This plate is the lower half of an exoskeleton's shank. It joins the ankle, a folding wheel arm and the upper shank plate. Datum: ankle axis, X forward, Y up.

- Ankle bearing, 24 mm outside and 6 mm wide, at (0, 0)
- Wheel arm's 12 mm pin at (−50, 42)
- Ankle block on the inner face: M4 screws at (40, 50), (−15, 54), (28, −22), (−32, 2); 4 mm dowels at (40, 18), (−45, 84)
- Actuator bracket on the outer face: M4 at (−47, 161), (−47, 116)
- Upper plate: M5 bolts at X ±23, Y 105 and 140, to shift 10 mm either way
- A cover starts at Y 184, and comes down with the upper plate to 174; beyond it only a channel 73 mm wide is open
- Room across the plate, inside that channel: 8.5 mm
- Worst load: 66 N m in the plate's plane
- Indoors, dry; low mass matters
- Four a year, the same piece for both legs

Everything mates on two parallel faces, so a flat plate does the job: 8 mm phenolic laminate, routed. All features run straight through, which lets one piece serve either leg.

The M5 bolts pass through two long slots for the length setting. The shoulders stop at Y 172, 2 mm short of the cover at its lowest, and a 72 mm wide tongue goes on into the channel.

The weakest loaded section crosses both slots and the window under the bracket. Its section modulus is about 9,300 mm³, so 66 N m gives 7 MPa. That leaves room for the window, and for another in the tongue beyond the bolts.

The bearing seat is 23.98 mm and the dowel holes 3.97 mm, both for a press fit. The pin's hole is reamed to 12 mm.

The model, in CadQuery:

```python
"""Lower shank plate."""

import math
import cadquery as cq

SHANK = 434
MODULE_PIVOT = (-50, 42)  # on the shank, from the ankle
PLATE = 8
CLEAR = {3: 3.4, 3.5: 3.9, 4: 4.5, 5: 5.5, 10: 10.5}
PIN_D = 12
PRESS = 0.03
PLATE_SEAT_D = 23.98
DOWEL_D = 4
SHELL_END = -250
TONGUE = 36
SLOT_X = 23
SHANK_SLOT = (82, 152)
SHANK_SHOULDER = 172
SHANK_TONGUE = 208
SHANK_FOOT = [(50, -10, 15), (30, -35, 12), (-14, -34, 20), (-76, 36, 24), (-62, 96, 30)]
BLOCK_SCREWS, BLOCK_DOWELS = [(40, 50), (-15, 54), (28, -22), (-32, 2)], [(40, 18), (-45, 84)]
BRACKET_SCREWS = [(-47, 161), (-47, 116)]


def outline(corners):
    """A closed wire through corners (x, y, radius)."""
    points, runs = [cq.Vector(x, y, 0) for x, y, _ in corners], []
    for k, (_, _, r) in enumerate(corners):
        p = points[k]
        a, b = (points[k - 1] - p).normalized(), (points[(k + 1) % len(points)] - p).normalized()
        half = math.acos(a.dot(b)) / 2
        runs.append((p + a * (r / math.tan(half)), p + (a + b).normalized() * (r / math.sin(half) - r), p + b * (r / math.tan(half))))
    start = runs[-1][2]
    wire = cq.Workplane("XY").moveTo(start.x, start.y)
    for before, middle, after in runs:
        wire = wire.lineTo(before.x, before.y).threePointArc((middle.x, middle.y), (after.x, after.y))
    return wire.close()


def mirrored(half):
    """Corners of an outline that is symmetric about Y, from those with x > 0."""
    return [*half, *((-c[0], *c[1:]) for c in reversed(half))]


def window(x0, x1, y0, y1, r):
    """A rounded block that cuts a window right through the plate."""
    return (
        cq.Workplane("XY")
        .center((x0 + x1) / 2, (y0 + y1) / 2)
        .rect(x1 - x0, y1 - y0)
        .extrude(PLATE)
        .edges("|Z")
        .fillet(r)
    )


def make_lower_shank_plate():
    tongue = mirrored([(TONGUE, SHANK_SHOULDER, 3.5), (TONGUE, SHANK_TONGUE, 5)])
    corners = [*SHANK_FOOT, (SHANK_FOOT[-1][0], SHANK_SHOULDER, 4), *reversed(tongue), (SHANK_FOOT[0][0], SHANK_SHOULDER, 4)]
    slot_y = sum(SHANK_SLOT) / 2
    slot_length = SHANK_SLOT[1] - SHANK_SLOT[0] + CLEAR[5]
    return (
        outline(corners)
        .extrude(PLATE)
        .moveTo(0, 0)
        .circle(PLATE_SEAT_D / 2)
        .cutThruAll()
        .moveTo(*MODULE_PIVOT)
        .circle(PIN_D / 2)
        .cutThruAll()
        .pushPoints(BLOCK_SCREWS + BRACKET_SCREWS)
        .circle(CLEAR[4] / 2)
        .cutThruAll()
        .pushPoints(BLOCK_DOWELS)
        .circle((DOWEL_D - PRESS) / 2)
        .cutThruAll()
        .pushPoints([(-SLOT_X, slot_y), (SLOT_X, slot_y)])
        .slot2D(slot_length, CLEAR[5], 90)
        .cutThruAll()
        .cut(window(-28, 28, SHANK + SHELL_END + 1, SHANK_TONGUE - 6, 5))
        .cut(window(-54, -34, 124, 153, 5))  # under the ram's bracket
    )


result = make_lower_shank_plate()
```
